A flat cable stack runs along a sheet tray on a moving gantry and must stay put while a carriage passes over it. Datum: the stack's middle, on the tray.

- Stack: 86 mm wide, 16 mm high
- On its outer side, up to three round cables of 5.5 to 7 mm run in a strip 13 mm wide
- M4 nuts are pressed into the tray from below, 60 mm to the outer side of the stack's middle and 48 mm to the inner side
- The tray is 3 mm thick and can't be reached from below once fitted
- Carriage parts pass 43 mm above the tray at 52 mm to the inner side of the stack's middle, and rise to 51 mm further out
- Gantry and cables accelerate at 20 m/s²
- 160 a year, for a clean room

Stack and side cables together need about 99 mm, so the tunnel is 100 mm wide. It is 18 mm high: 16 mm for the stack and 2 mm for a soft strip over it. It sits 6 mm off the stack's middle, which puts its 8 mm legs over the two nuts, 108 mm apart.

Screws can only come from above. They pass through 4.5 mm holes in the legs, and their heads lie in a groove 10 mm wide and 4 mm deep along the whole top. An M4 cap head is 4 mm high, so it ends flush and nothing can catch a tube. One pass of a cutter makes the groove, where counterbores would need two more stops.

The roof is 9 mm thick, and 5 mm remain under the groove. At 27 mm high, the clamp leaves at least 16 mm to the passing carriage. It is 26 mm wide along the cable, milled from aluminium plate, tunnel first, and left bare.

The strip is closed-cell EPDM sponge, 86 mm wide and 3 mm thick, bonded under the roof over the stack, which squeezes it to 2 mm. Of the 14 mm of roof that it leaves free, 13 mm lie on the outer side, over the round cables. In a tunnel just as high as the stack, nothing would press on it, and where no round cables run it could slide 14 mm sideways; at 20 m/s², twice gravity, friction under its own weight wouldn't stop it.

The sponge is of a grade that takes at least 35 kPa to squeeze by a quarter. If only half its width bears on the stack's rounded top, 43 mm by 26 mm, it presses with 39 N, and friction of 0.3 above and below holds 23 N. The 0.23 m of stack to the next clamp, counted as solid plastic, weigh 0.4 kg and pull with 8 N.

The part in OpenSCAD (millimetres):

```openscad
// Tray clamp. The origin is the tunnel's middle, on the tray, 6 mm to the outer side of the stack's middle; x runs along the cable.

$fn = 96;
eps = 0.01;

CLEAR_M4 = 4.5;
X_STACK = 16;
SPONGE = 2;  // the strip bonded under the roof, as squeezed by the stack; 3 when free
CLAMP_LEG = 8;
TRAY_SPAN = 100;
TRAY_CLAMP_W = 26;
TRAY_BAR = 9;
CLAMP_GROOVE = 4;

function clamp_screws(span) = [for (s = [-1, 1]) [0, s * (span + CLAMP_LEG) / 2]];

// A box centred in x and y, standing on z = 0.
module standing(size) {
    translate([-size[0] / 2, -size[1] / 2, 0])
        cube(size);
}

// A bar on two legs, with a screw hole down each; the cables pass under it.
module saddle(width, span, height, roof = 4) {
    difference() {
        standing([width, span + 2 * CLAMP_LEG, height]);
        translate([0, 0, -eps])
            standing([width + 2 * eps, span, height - roof + eps]);
        for (p = clamp_screws(span))
            translate([p[0], p[1], -eps])
                cylinder(d = CLEAR_M4, h = height + 2 * eps);
    }
}

width = TRAY_CLAMP_W;
bar = TRAY_BAR;
height = X_STACK + SPONGE + bar;

difference() {
    saddle(width, TRAY_SPAN, height, bar);
    translate([0, 0, height - CLAMP_GROOVE])
        standing([10, TRAY_SPAN + 2 * CLAMP_LEG + 2 * eps, CLAMP_GROOVE + eps]);
}
```
